Frame and sealed electronics tub of a 14 kg robotic mower; 30,000 a year. Datum in mm: x right, y forward from the front axle, z up from the lawn.

- Swing axles: 12 mm journals at (±58, ±39, 111); 19 mm springs push up at (±165, 44, 150).
- Deck links, 58 wide: fixed 6 mm pins at y 60, z 92 and 128. The raised deck lies between y -330 and -36; it reaches z 174.5 at its pivot brackets (x ±31.5), 169 at its motors (x ±57 to ±113) and 133 from x ±117 outward.
- Lift motor: inside, over an 11 mm hole at (0, 2), which its foam gasket and sealed shaft close. Its screw moves a yoke below the floor, whose 6 mm pins slide in the link walls from z 105.8 to 150.2; a bellows on a 15 mm collar, with a breather hole, keeps dirt off the screw.
- Steering unit: enters from below through a 116 mm hole at (0, -399), flange at z 104; its drive and sensors are added from above and reach z 214.
- Battery: 46 x 76 x 116, from below at (-95, -399), standing at z 84 in a hatch with a gasket, screwed to the bay at x -82 and -108, y -351 and -447.
- Circuit board: 180 x 130 at y -222, under a removable lid.
- Bumper: 8 mm sleeves slide 18 mm at (±104, 92) in x, z.
- Three M16 sockets: right side, y -355 to -403, z 122.
- Top shell's screws: (±154, -338), (±106, 124).
- Leads and air: 18 mm sealing grommets in the floor at (±58, 0), (±86, -26), (-106, -270) and (106, -112); a 12 mm pressure vent at (-70, -72).
- Also fixed here: vision computer, 100 x 60, at y -112; M10 bumper switches at (±70, 92) in x, z; skirt screws at (±138, -420, 110); screws of Hall sensors at (±143, -13, 153) and (22.5, -11, 178).
- Carrying grip: 140 N at (±58, -476, 173).

Hose water must stay out (IPX5).

The deck sets the floor: it rises to z 174.5, so the floor's underside lies at 175. Steering and battery need more height than is left above that, so the rear drops into a bay down to z 104.

One moulding in PP-GF30 carries the pivots and the tub together, which saves joints that could leak. Floor and bay are 3 mm thick. Girders and cross ribs hang from the floor to stiffen it, and the posts for axle caps and springs are cored from above, so they don't sink or warp.

Half-round cradles of 12.3 mm take the axle journals from below. The link pins sit in 5.92 mm holes, tight enough to stay still while the links turn.

The lid's rim stands at z 183 with a groove 4.6 wide and 4 deep for a seal. The sockets' holes have a flat against turning. These side holes, the pin holes, the bumper's bores and the grip's screw holes in the rear need slides.

The model, in CadQuery:

```python
"""Chassis."""

import math
import cadquery as cq

FRAME_WALL = 3
TRIM_WALL = 2.4
DRAFT = 0.6  # the least, on ribs and cores
BOSS, PILOT, CLEAR = 9, 3.3, 4.5  # for screws of 4.2
SMALL_BOSS = 6.5
SMALL_PILOT = 2.3
SKIRT_TAIL_SCREW = (138, -420)
GRIP_BACK, GRIP_SCREW = -476, (58, 173)
BUMPER_Z = 92
BUMPER_TRAVEL = 18
BUMPER_POST_X = 104
GUIDE_BORE = 8.8
SPACER = 40
BUMPER_SWITCH_X = 70
FLOOR_Z = 175
FLOOR_TOP = FLOOR_Z + FRAME_WALL
FLOOR_PLAN = [(111, -473, 14), (146, -436, 14), (168, -365, 10), (168, -122, 10), (180, -102, 10), (180, 58, 6)]
ARCH_WALL, BAY_WELL = (178, -96, -36, 136), (84, -351, 13, 8)  # x, from y, to y, foot; x, y, diameter, depth
NOSE_HALF, NOSE_Y, NOSE_Z, NOSE_KNEE, NOSE_FOOT_Z = 125, 153, 128, (58, 86), 78
NOSE_BACK = 149.8
SLEEVE_END = NOSE_BACK + SPACER - BUMPER_TRAVEL
BAY_PLAN, BAY_Z = [(NOSE_HALF, -466, 21), (NOSE_HALF, -332, 8)], 104
RIM_PLAN = [(127, -468, 25), (127, -60, 30), (74, 28, 19)]  # middle of the seal
RIM_Z = 183
GROOVE_W = 4.6
GROOVE_Z = 179
LID_SCREWS = [(134.5, -398), (134.5, -300), (134.5, -195), (134.5, -90), (107, -12), (22, 35.5), (92, -475.5)]
SHELL_SCREWS = [(154, -338, FLOOR_TOP), (106, 124, NOSE_Z)]
BOARD_Y = -222
BOARD_Z = 185
BOARD_HOLES = (85, 60)
VISION_Y = -112
VISION_HOLES = (45, 25)
BATTERY_X = -95
BATTERY_SIZE = (46, 76, 116)
BATTERY_PLAY = 0.6
HATCH_SCREW = (13, 48)
GASKET = 1.3
SMALL_GASKET_STOP = 5.4
LEAD_HOLE = 11
GROMMET_HOLE = 18
VENT_HOLE = 12
NOSE_GROMMET, DISC_GROMMETS, VENT = (86, -26), [(-106, -270), (106, -112)], (-70, -72)
SOCKET_YS, SOCKET_Z, SOCKET_THREAD = (-355, -379, -403), 122, 16  # the shell's leads plug into the right wall of the bay
LANE_X = 143
AXLE_Z = 111
SWING_X = 58
TRUNNION_Y = 39
TRUNNION = 12
CAP_SPAN = 14
POST, LUG_THICK, SPRING_SEAT_Z, BUMP, DROOP = (165, 44), 5, 150, 4, 11
HALL_REACH = 13
DROP_X, DROP_Z = 143, 153
KINGPIN_Y = -399
COVER_HOLE = 116
COVER_SCREW = 52
CUT_Z, CUT_RANGE = 60, (20, 100)
LINK_Y = 60
LINK_LENGTH = 112
LINK_ZS = (92, 128)
LUG_X = 31.5
PIN = 6
PIN_SEAT = PIN - 0.08
LIFT_Y = 2
CUFF, CUFF_HIGH = 15, 4  # collars of the bellows
HOME_SENSOR_X = 22.5
LIFT_MOTOR_HOLES = [(x, y) for x in (-25, 8) for y in (-9, 9)]
LINK_SWING = math.degrees(math.asin((CUT_RANGE[1] - CUT_Z) / LINK_LENGTH))
LIFT = round((LINK_Y - LIFT_Y) * math.tan(math.radians(LINK_SWING)), 1)  # of the nut, each way
UP, FORWARD, RIGHT = cq.Vector(0, 0, 1), cq.Vector(0, 1, 0), cq.Vector(1, 0, 0)
FAR = 600


def tan(degrees):
    return math.tan(math.radians(degrees))


def both(points):
    """Points of the right half and their twins on the left."""
    return [(way * p[0], *p[1:]) for p in points for way in (1, -1)]


def whole(half):
    """A closed outline from its right half, given from the rear to the front."""
    return [*half, *((-x, y, r) for x, y, r in reversed(half))]


def oblong(wide, long, r, x=0, y=0):
    return [(x + u * wide / 2, y + v * long / 2, r) for u, v in ((1, -1), (1, 1), (-1, 1), (-1, -1))]


def gather(parts):
    """The solids of several parts on one stack."""
    return cq.Workplane("XY").newObject([solid for part in parts for solid in part.solids().vals()])


def outline(corners, z=0, grow=0):
    """A closed wire through corners (x, y, radius), anticlockwise, moved outward by grow."""
    points = [cq.Vector(x, y, 0) for x, y, _ in corners]
    path = cq.Workplane("XY", origin=(0, 0, z))
    for k, point in enumerate(points):
        come, go = (point - points[k - 1]).normalized(), (points[(k + 1) % len(points)] - point).normalized()
        turn = math.atan2(come.cross(go).z, come.dot(go))
        out = (come + go).cross(UP).normalized()
        corner = point + out * (grow / math.cos(turn / 2))
        radius = max(corners[k][2] + math.copysign(1, turn) * grow, 0.3)
        run = radius * abs(math.tan(turn / 2))
        start, end = corner - come * run, corner + go * run
        middle = corner - out * math.copysign(radius * (1 / math.cos(turn / 2) - 1), turn)
        path = path.lineTo(start.x, start.y) if k else path.moveTo(start.x, start.y)
        path = path.threePointArc(middle, end)
    return path.close()


def prism(corners, start, end, draft=0, grow=0):
    """An outline drawn from one height to another; it narrows on the way by the draft."""
    if not draft:
        return outline(corners, start, grow).extrude(end - start)
    wires = [outline(corners, start, grow).val(), outline(corners, end, grow - tan(draft) * abs(end - start)).val()]
    return cq.Workplane(obj=cq.Solid.makeLoft(wires, True))


def across(profile):
    """A side view (y, z) drawn along x."""
    return cq.Workplane("YZ", origin=(-FAR, 0, 0)).polyline(profile).close().extrude(2 * FAR)


def peg(at, d, length, draft=0, way=UP):
    """A round pin of diameter d at the given point; it narrows by the draft along its length, which may be negative."""
    at, way = cq.Vector(*at), way * math.copysign(1, length)
    if not draft:
        return cq.Workplane(obj=cq.Solid.makeCylinder(d / 2, abs(length), at, way))
    return cq.Workplane(obj=cq.Solid.makeCone(d / 2, d / 2 - tan(draft) * abs(length), abs(length), at, way))


def boss(at, length, d=BOSS, way=UP):
    """A screw boss from its free end back to the wall that carries it."""
    return peg(at, d, length, -DRAFT, way)


def pilot(at, length, d=PILOT, way=UP):
    """The cored hole for a thread-forming screw, with its lead-in."""
    return peg(at, d, length, DRAFT, way).union(peg(at, d + 1, math.copysign(0.9, length), 35, way))


def flatted(d, flat, start, end):
    """A round with one flat toward +x."""
    return peg((0, 0, start), d, end - start).cut(prism(oblong(d, 2 * d, 0.5, flat + d / 2), start, end))


def under_floor(rise=0):
    """All that lies below the floor and the lower nose deck; rise 0 is their underside."""
    back, front = (y + 0.4 * rise for y in NOSE_KNEE)
    nose = NOSE_Z - FRAME_WALL + rise
    return across([(-FAR, 0), (FAR, 0), (FAR, nose), (front, nose), (back, FLOOR_Z + rise), (-FAR, FLOOR_Z + rise)])


def bay(depth=0, top=FLOOR_TOP):
    """The deep rear bay for battery and steering."""
    return prism(whole(BAY_PLAN), top, BAY_Z + depth, 1, tan(1) * (top - FLOOR_TOP) - depth)


def fin(x0, y0, x1, y1, foot, root=3.6, top=FLOOR_Z + 1):
    """A rib that hangs from the floor."""
    return prism(oblong(abs(x1 - x0) + root, abs(y1 - y0) + root, 0.4, (x0 + x1) / 2, (y0 + y1) / 2), top, foot, DRAFT)


CAP_SCREWS = both([(SWING_X + dx, y) for dx in (CAP_SPAN, -CAP_SPAN) for y in (TRUNNION_Y, -TRUNNION_Y)])
COVER_SCREWS = [(x, KINGPIN_Y + y) for x, y in both([(COVER_SCREW, COVER_SCREW), (COVER_SCREW, -COVER_SCREW)])]
BOARD_SCREWS = [(x, BOARD_Y + y) for x, y in both([(BOARD_HOLES[0], k * BOARD_HOLES[1]) for k in (1, -1)])] + [(0, BOARD_Y - 25), (0, BOARD_Y + 25)]
VISION_SCREWS = [(x, VISION_Y + y) for x, y in both([(VISION_HOLES[0], k * VISION_HOLES[1]) for k in (1, -1)])]
MOTOR_GROMMETS = both([(SWING_X, 0)]) + DISC_GROMMETS
LIFT_SCREWS = [(-v, LIFT_Y + u) for u, v in LIFT_MOTOR_HOLES]
HATCH_HOLES = both([HATCH_SCREW, (HATCH_SCREW[0], -HATCH_SCREW[1])])
HATCH_SCREWS = [(BATTERY_X + x, KINGPIN_Y + y) for x, y in HATCH_HOLES]


def battery_way(x=0, y=0):
    """The opening through which the pack drops out."""
    return oblong(BATTERY_SIZE[0] + 2 * BATTERY_PLAY, BATTERY_SIZE[1] + 2 * BATTERY_PLAY, 6, x, y)


def chassis_cores():
    """Hollows of the pillars that hang from the floor, open to the top."""
    top = FLOOR_TOP + 0.1
    cores = [peg((x, y, top), 7.4, AXLE_Z + 17 - top, DRAFT) for x, y in CAP_SCREWS]
    for x, y in both([POST]):
        cores += [peg((x, y, top), 16.5, SPRING_SEAT_Z + 3 - top, 1), peg((x, y, SPRING_SEAT_Z + 4), 7.6, -34, 0.7)]
    return cores + [peg((x, y, top), 7.4, BAY_Z + 21 - top, DRAFT) for x, y in both([SKIRT_TAIL_SCREW])]


def nose_bores():
    """For the bumper's guide sleeves, with play for its greater expansion, and for its switches."""
    return [peg((x, NOSE_BACK - 1, BUMPER_Z), d, SLEEVE_END + 2 - NOSE_BACK, -DRAFT, FORWARD) for x, d in both([(BUMPER_POST_X, GUIDE_BORE), (BUMPER_SWITCH_X, 10.2)])]


SOCKET_X = NOSE_HALF - tan(1) * (FLOOR_TOP - SOCKET_Z)
HOME_SCREW = (HOME_SENSOR_X, LIFT_Y - HALL_REACH)
DROP_SCREWS = both([(DROP_X, -HALL_REACH)])


def socket_holes():
    """With a flat, which keeps each socket from turning."""
    hole = flatted(SOCKET_THREAD + 0.3, SOCKET_THREAD / 2 - 0.4, -FRAME_WALL - 0.5, 7).rotate((0, 0, 0), (0, 1, 0), 90)
    return [hole.translate((SOCKET_X, y, SOCKET_Z)) for y in SOCKET_YS]


bay_top, lug = BAY_Z + FRAME_WALL, AXLE_Z + LUG_THICK / 2
nose, rim = oblong(2 * NOSE_HALF, 150, 8, 0, NOSE_Y - 75), whole(RIM_PLAN)

# Floor, nose, rear bay and the rim of the lid
chassis = prism(whole(FLOOR_PLAN), FLOOR_Z, FLOOR_TOP)
chassis = chassis.cut(prism(oblong(40, SOCKET_YS[0] - SOCKET_YS[-1] + 16, 4, LANE_X + 20, SOCKET_YS[1]), FLOOR_Z, FLOOR_TOP))
front = prism(nose, FLOOR_TOP, NOSE_FOOT_Z, DRAFT, 0.6).intersect(under_floor(FRAME_WALL))
hollow = prism(nose, NOSE_FOOT_Z - 1, FLOOR_TOP, DRAFT, 0.1 - FRAME_WALL).intersect(under_floor())
front = (
    front.cut(hollow)
    .cut(across([(-20, 0), (76, 0), (70, 152), (-20, 152)]).intersect(under_floor()))
    .cut(across([(-20, 0), (45, 0), (45, 200), (-20, 200)]))
)
chassis = chassis.union(front)
rim_wall = prism(rim, FLOOR_Z, RIM_Z, 1, 4.4).cut(prism(rim, FLOOR_Z - 1, RIM_Z + 1, -1, -4.4))
chassis = chassis.union(gather([bay(), rim_wall])).cut(bay(FRAME_WALL, RIM_Z + 1))

# Girders, cross ribs and the two walls that carry the links and guide the lift yoke
girder_x = NOSE_HALF - 1.6
girder_gap = across([(-80, 100), (60, 100), (60, 152), (-62, 152), (-80, 135)])
girders = [fin(x, -333, x, 50, 136).cut(girder_gap) for x in (girder_x, -girder_x)]
ribs = [fin(-girder_x, -295, girder_x, -295, 161, 2.6)] + [fin(s * 44, -98, s * girder_x, -98, 161, 2.6) for s in (1, -1)]
ribs += [fin(s * girder_x, y, s * 163, y, 164, 2.6) for s in (1, -1) for y in (-325, -240, -150)]
x, back, ahead, foot = ARCH_WALL
ribs += [fin(s * x, back, s * x, ahead, foot, FRAME_WALL) for s in (1, -1)] + [fin(s * girder_x, -60, s * x, -60, 164, 2.6) for s in (1, -1)]
# Beams from the spring posts to the cradles, and webs from cradle to cradle
ribs += [fin(s * (SWING_X + CAP_SPAN + 2), POST[1] - 1, s * 157, POST[1] - 1, 153, 3.2) for s in (1, -1)]
ribs += [fin(x, -TRUNNION_Y, x, TRUNNION_Y, foot, 3) for x, foot in both([(SWING_X - CAP_SPAN, 136), (SWING_X + CAP_SPAN, 147)])]
slot_top = LINK_ZS[1] + LIFT + PIN / 2
slot = across([(LIFT_Y - PIN / 2 - 0.9, 80), (LIFT_Y + PIN / 2 + 0.9, 80), (LIFT_Y + PIN / 2 + 0.1, slot_top), (LIFT_Y - PIN / 2 - 0.1, slot_top)])
walls = [fin(x, -14, x, NOSE_Y - 4, 83, 4.4).intersect(under_floor(1)).cut(slot) for x in (LUG_X, -LUG_X)]
chassis = chassis.union(gather(girders + ribs + walls))

# Cradles of the swing axles, spring posts and pillars
chassis = chassis.union(gather([peg((x, y, AXLE_Z), 10.6, FLOOR_Z + 1 - AXLE_Z, -DRAFT) for x, y in CAP_SCREWS]))
cradles = [
    fin(x - CAP_SPAN, y, x + CAP_SPAN, y, AXLE_Z, 4.5).cut(peg((x, y - 9, AXLE_Z), TRUNNION + 0.3, 18, way=FORWARD))
    for x, y in both([(SWING_X, TRUNNION_Y), (SWING_X, -TRUNNION_Y)])
]
chassis = chassis.union(gather(cradles))
steps = [(21, SPRING_SEAT_Z, FLOOR_Z + 1), (12.6, lug + BUMP, SPRING_SEAT_Z + 1), (8.6, lug - LUG_THICK - DROOP, lug + BUMP + 1)]
chassis = chassis.union(gather([peg((x, y, low), d, top - low, -DRAFT) for x, y in both([POST]) for d, low, top in steps]))
chassis = chassis.union(gather([peg((x, y, BAY_Z + 6), 10.6, FLOOR_Z - BAY_Z - 5, -DRAFT) for x, y in both([SKIRT_TAIL_SCREW])]))
chassis = chassis.union(gather([boss((x, y, DROP_Z), FLOOR_Z + 1 - DROP_Z, SMALL_BOSS) for x, y in DROP_SCREWS]))
chassis = chassis.union(gather([peg((0, LIFT_Y, FLOOR_Z - CUFF_HIGH), CUFF, CUFF_HIGH + 1, -DRAFT), boss((*HOME_SCREW, FLOOR_TOP - 9), 7, SMALL_BOSS)]))

# Bosses for lid and boards, and the groove of the seal
lid_bosses = [
    boss((x, y, RIM_Z), FLOOR_Z + 0.5 - RIM_Z).union(peg((x, y, FLOOR_Z), 13, FRAME_WALL)).union(boss((x, y, RIM_Z - 13), 6))
    for x, y in both(LID_SCREWS)
]
chassis = chassis.union(gather(lid_bosses))
chassis = chassis.union(gather([peg((x, y, FLOOR_TOP + GASKET), SMALL_GASKET_STOP, -2) for x, y in LIFT_SCREWS]))
chassis = chassis.union(gather([boss((x, y, BOARD_Z), FLOOR_TOP - 1 - BOARD_Z, SMALL_BOSS) for x, y in BOARD_SCREWS + VISION_SCREWS]))
chassis = chassis.cut(prism(rim, GROOVE_Z, RIM_Z + 1, -1, GROOVE_W / 2).cut(prism(rim, GROOVE_Z - 1, RIM_Z + 2, 1, -GROOVE_W / 2)))

# Bosses of steering cover and battery hatch, fences of the battery, sleeves of the bumper, bosses of the grip
chassis = chassis.union(gather([boss((x, y, bay_top + 13), -14) for x, y in COVER_SCREWS + HATCH_SCREWS]))
wide, long = (side + 2 * BATTERY_PLAY for side in BATTERY_SIZE[:2])
fences = [prism(oblong(wide - 12, 2.4, 0.4, BATTERY_X, KINGPIN_Y + s * (long / 2 + 1.3)), bay_top - 1, bay_top + 22, 1) for s in (1, -1)]
fences += [prism(oblong(2.6, long - 12, 0.4, BATTERY_X + wide / 2 + 1.4, KINGPIN_Y), bay_top - 1, bay_top + 30, 0.7)]
fences += [prism(oblong(4.4, 2.4, 0.4, BATTERY_X - wide / 2 - 2.3, KINGPIN_Y + y), bay_top - 1, bay_top + 30, 0.7) for y in (24, -24)]
chassis = chassis.union(gather(fences))
chassis = chassis.union(gather([peg((x, SLEEVE_END, BUMPER_Z), 14, NOSE_Y - 1 - SLEEVE_END, -1, FORWARD) for x in (BUMPER_POST_X, -BUMPER_POST_X)]))
chassis = chassis.union(gather([boss((x, GRIP_BACK, z), 11.5, way=FORWARD) for x, z in both([GRIP_SCREW])]))

# The round well beside the steering cover
x, y, d, deep = BAY_WELL
chassis = chassis.union(peg((x, y, BAY_Z + 1), d + 2 * TRIM_WALL, deep + TRIM_WALL - 1, 1))
chassis = chassis.cut(peg((x, y, BAY_Z), d, deep, 1))

# Holes
chassis = chassis.cut(gather(chassis_cores()))
pilots = [pilot((x, y, AXLE_Z), 14) for x, y in CAP_SCREWS] + [pilot((x, y, lug - LUG_THICK - DROOP), 15) for x, y in both([POST])]
pilots += [pilot((x, y, BAY_Z + 6), 13) for x, y in both([SKIRT_TAIL_SCREW])] + [pilot((x, y, BAY_Z), 13.5) for x, y in COVER_SCREWS + HATCH_SCREWS]
pilots += [pilot((x, y, RIM_Z), -11.5) for x, y in both(LID_SCREWS)] + [pilot((x, y, BOARD_Z), -8.5, SMALL_PILOT) for x, y in BOARD_SCREWS + VISION_SCREWS]
pilots += [pilot((x, y, DROP_Z), 20, SMALL_PILOT) for x, y in DROP_SCREWS] + [pilot((*HOME_SCREW, FLOOR_TOP), -7.3, SMALL_PILOT)]
pilots += [pilot((x, GRIP_BACK, z), 11.5, way=FORWARD) for x, z in both([GRIP_SCREW])]
chassis = chassis.cut(gather(pilots))
holes = [(x, y, FLOOR_TOP, GROMMET_HOLE) for x, y in MOTOR_GROMMETS + both([NOSE_GROMMET])]
holes += [(*VENT, FLOOR_TOP, VENT_HOLE), *((*at, CLEAR) for at in both(SHELL_SCREWS)), (0, KINGPIN_Y, bay_top, COVER_HOLE)]
chassis = chassis.cut(gather([*(peg((x, y, z), d, -FRAME_WALL) for x, y, z, d in holes), peg((0, LIFT_Y, FLOOR_TOP), LEAD_HOLE, -FRAME_WALL - CUFF_HIGH)]))
chassis = chassis.cut(prism(battery_way(BATTERY_X, KINGPIN_Y), BAY_Z, bay_top))
chassis = chassis.cut(gather([peg((x, y, FLOOR_Z), 3.4, FRAME_WALL + GASKET, -DRAFT) for x, y in LIFT_SCREWS]))
chassis = chassis.cut(gather(nose_bores() + socket_holes()))
chassis = chassis.cut(gather([peg((-40, LINK_Y, z), PIN_SEAT, 80, way=RIGHT) for z in LINK_ZS]))

result = chassis
```
